A see-through robot fish lets water into its shell. This part is the shell's roof. Datum: neck axis at x = y = 0, drive axis at z = 0, y aft.

- Closes a hull at z = 17.3, half-width 32.4 mm, rear face at y = 60. The hull's wall is 1.2 mm thick. Its front is a shallow V, at y = 3 on the centreline and y = 0 at the corners, and its flanks lean in by 19.5 degrees toward the belly. Its screw bosses, for 1.7 mm screws, stand at (±7.5, 0) and (±29.8, 62).
- Shows a 54 x 36 x 1.2 mm solar panel, facing up.
- Holds two foam rods, 14 mm across and 55 long, axes at x = ±20, z = 16.8. A foam block under the panel, 21.6 mm wide and centred at x = -1.7, sticks out aft.
- Guides the 2.2 mm neck shaft just above the seam, under 27 N, and stops the head at 10 degrees each way. With the head straight, its rear edge stands at (±16.4, -3.3) at z = 19.3.
- Carries an upright fin of 0.5 mm sheet on the centreline.
- Must trap no air.

Yearly need: 20,000.

A clear window with ribs, bearing and screw ears in one piece calls for moulded PC, 1.2 mm thick. The flat roof is 40.6 mm wide, enough for the panel, and the sides slope down to the seam.

Ribs at y = 13 and 45 are hollowed to cradle the foam rods, and their inner ends locate the panel. Tongues reach 1 mm into the hull. A notch in the rear wall passes the foam block.

Air collects at the highest inside corners, beside the panel. Eight slots, 1.4 mm wide, open every bay there.

The neck bearing is a 2 mm shelf with a 2.4 mm hole. At 27 N the shaft presses on it with 27 / (2.2 x 2) = 6 MPa. The shelf's front edge meets the head, near the shelf's ends, when the swing is complete.

Five lugs stand on alternate sides of the centreline, so they hold the thin fin upright and need no 0.5 mm steel blade in the tool.

CAD program (CadQuery, mm):

```python
"""Back."""

import math
import cadquery as cq

WALL = 1.2
DEEP_DRAFT = 0.6  # polished faces over 10 deep
GLUE = 0.05  # a side, in a cemented seat
SCREW_CLEAR = 1.9
SCREW_BOSS = 4.2
BODY_LENGTH = 60
TOP_X, TOP_Z = 20.3, 28
SEAM_X, SEAM_Z = 32.4, 17.3
BOW_NOTCH = 3  # the front wall is a shallow V, in which the head swings
FRONT_SCREW = (7.5, 0)
REAR_SCREW = (29.8, 62)
STEM_X = 2.4
SHELF_X, SHELF_T = 17.5, 2  # upper neck lug, whose edge stops the head
LIP_X, LIP_DEPTH, RIB = 29.6, 1, 1.05  # tongue that locates the back in the hull
HATCH_X, HATCH_Z = 13, 25.8  # opening in the stern, for the trim float
VENT_X, VENT_W, VENTS = 19.1, 1.4, [(7.5, 8), (21.5, 12), (36.5, 12), (52, 11)]  # y, length: at the top of every bay under the roof
DORSAL_LUGS, DORSAL_LUG = (10, 19, 28, 37, 46), (1.2, 6, 2.4)  # on alternate sides of the fin
DORSAL_T = 0.5
PANEL_W = 36
FLOAT_D = 14
FLOAT_X = 20
FLOAT_Z = 16.8
FLOAT_CRADLES, CRADLE_T = (13, 45), 1.4
# Head, which the shelf stops: corners of its facets, on the +x side
CROWN = (10.8, -2.4, TOP_Z)
CHEEKBONE = (11.6, -34.6, 1.4)
TEMPLE = (16.3, -2.4, 21)
MOUTH_Z = -14.8
MOUTH_CORNER = (16.5, -27, MOUTH_Z)
GILL = (-6, -8)  # y, z of the knee in the head's rear edge
NECK_FREE = 2.4
NECK_SWING = 10
UP = (True, True, False)


def slope(angle):
    return math.tan(math.radians(angle))


def both(x, *rest):
    """A place and its mirror image."""
    return [(x, *rest), (-x, *rest)]


def symmetric(half):
    """Closes a half outline by its mirror image in x."""
    return [*half, *[(-x, y) for x, y in reversed(half) if x]]


def across(y):
    """The section plane (x, z) at station y; it faces the nose."""
    return cq.Workplane("XZ", origin=(0, y, 0))


def drafted(points, z0, z1, draft=DEEP_DRAFT, inset=0):
    """A plan drawn from z0 to z1, its sides leaning in by the draft."""
    wires = []
    for z, step in ((z0, inset), (z1, inset + abs(z1 - z0) * slope(draft))):
        wire = cq.Wire.makePolygon([cq.Vector(x, y, z) for x, y in points], close=True)
        if step:
            wire = wire.offset2D(-step, "intersection")[0]
        wires.append(wire)
    return cq.Workplane(obj=cq.Solid.makeLoft(wires, True))


def oblong(x0, x1, y0, y1):
    return [(x0, y0), (x1, y0), (x1, y1), (x0, y1)]


def back_section(inset):
    run = (SEAM_X - TOP_X) / (TOP_Z - SEAM_Z)
    foot = SEAM_X - inset * math.hypot(1, run)
    return symmetric([(foot, SEAM_Z), (foot - (TOP_Z - inset - SEAM_Z) * run, TOP_Z - inset)])


def shell_body(section, z_far, inset=0):
    """What lies within the section, between the V front and the flat rear."""
    plan = symmetric([(0, BOW_NOTCH), (1.5 * SEAM_X, -BOW_NOTCH / 2), (1.5 * SEAM_X, BODY_LENGTH)])
    body = across(0).polyline(section).close().extrude(2 * BODY_LENGTH, both=True)
    return body.intersect(drafted(plan, SEAM_Z, z_far, inset=inset))


def neck_stop_y():
    """Where the head's rear edge arrives at the end of its swing, level with the shelf."""
    z = SEAM_Z + SHELF_T
    y = CROWN[1] + (GILL[0] - CROWN[1]) * (TOP_Z - z) / (TOP_Z - GILL[1])
    x = cheek_x(y, z)
    swing = math.radians(NECK_SWING)
    return x * math.sin(swing) + y * math.cos(swing)


def cheek_x(y, z):
    """The x of the cheek's plane at y, z."""
    temple = cq.Vector(*TEMPLE)
    normal = (cq.Vector(*CHEEKBONE) - temple).cross(cq.Vector(*MOUTH_CORNER) - temple)
    return (normal.dot(temple) - normal.y * y - normal.z * z) / normal.x


ceiling = TOP_Z - WALL
back = shell_body(back_section(0), TOP_Z).cut(shell_body(back_section(WALL), TOP_Z, WALL))

# The notch in the rear wall
hatch = symmetric([(HATCH_X + 1, SEAM_Z), (HATCH_X, HATCH_Z)])
back = back.cut(across(BODY_LENGTH + 1).polyline(hatch).close().extrude(2 * WALL + 1))

for y, length in VENTS:
    back = back.cut(
        cq.Workplane("XY", origin=(0, 0, ceiling))
        .pushPoints(both(VENT_X, y))
        .slot2D(length, VENT_W, 90)
        .extrude(WALL)
    )

# Under the roof: tongues into the hull, and cradles for the floats, whose ends locate the top panel
ribs = drafted(oblong(LIP_X, LIP_X + RIB, 2 * WALL, BODY_LENGTH - 1.25 * WALL), TOP_Z, SEAM_Z - LIP_DEPTH, 0)
for y in FLOAT_CRADLES:
    ribs = ribs.union(
        drafted(oblong(PANEL_W / 2 + 0.2, LIP_X + RIB, y - CRADLE_T / 2, y + CRADLE_T / 2), ceiling, SEAM_Z)
    )
ribs = ribs.cut(across(0).center(FLOAT_X, FLOAT_Z).circle(FLOAT_D / 2 + GLUE).extrude(-BODY_LENGTH))
ribs = ribs.mirror("YZ", union=True)
room = shell_body(back_section(WALL / 2), TOP_Z, WALL / 2).union(
    cq.Workplane("XY", origin=(0, BODY_LENGTH / 2, SEAM_Z - LIP_DEPTH))
    .box(2 * SEAM_X, BODY_LENGTH, LIP_DEPTH, centered=UP)
)
back = back.union(ribs.intersect(room))

# Shelf with the upper neck bearing, and ears for the rear screws
seam = cq.Plane(origin=(0, 0, SEAM_Z))
shelf = (
    cq.Workplane(seam)
    .polyline(symmetric([
        (0, BOW_NOTCH + WALL / 2),
        (SHELF_X, BOW_NOTCH * (1 - SHELF_X / SEAM_X) + WALL / 2),
        (SHELF_X, neck_stop_y()),
    ]))
    .close()
    .extrude(SHELF_T)
    .union(cq.Workplane(seam).slot2D(2 * FRONT_SCREW[0] + 2 * STEM_X, 2 * STEM_X).extrude(SHELF_T))
    .cut(cq.Workplane(seam).circle(NECK_FREE / 2).extrude(SHELF_T))
    .cut(cq.Workplane(seam).pushPoints(both(*FRONT_SCREW)).circle(SCREW_CLEAR / 2).extrude(SHELF_T))
)
back = back.union(shelf)

ear = REAR_SCREW[1] - BODY_LENGTH + WALL / 2
ears = (
    cq.Workplane(seam)
    .pushPoints(both(*REAR_SCREW))
    .circle(SCREW_BOSS / 2)
    .extrude(WALL)
    .union(
        cq.Workplane(seam)
        .pushPoints(both(REAR_SCREW[0], REAR_SCREW[1] - ear / 2))
        .rect(SCREW_BOSS, ear)
        .extrude(WALL)
    )
    .cut(cq.Workplane(seam).pushPoints(both(*REAR_SCREW)).circle(SCREW_CLEAR / 2).extrude(WALL))
)
back = back.union(ears)

lugs = (
    cq.Workplane("XY", origin=(0, 0, TOP_Z))
    .pushPoints([((-1) ** k * (DORSAL_T + DORSAL_LUG[0]) / 2, y) for k, y in enumerate(DORSAL_LUGS)])
    .box(*DORSAL_LUG, centered=UP)
)
result = back.union(lugs)
```
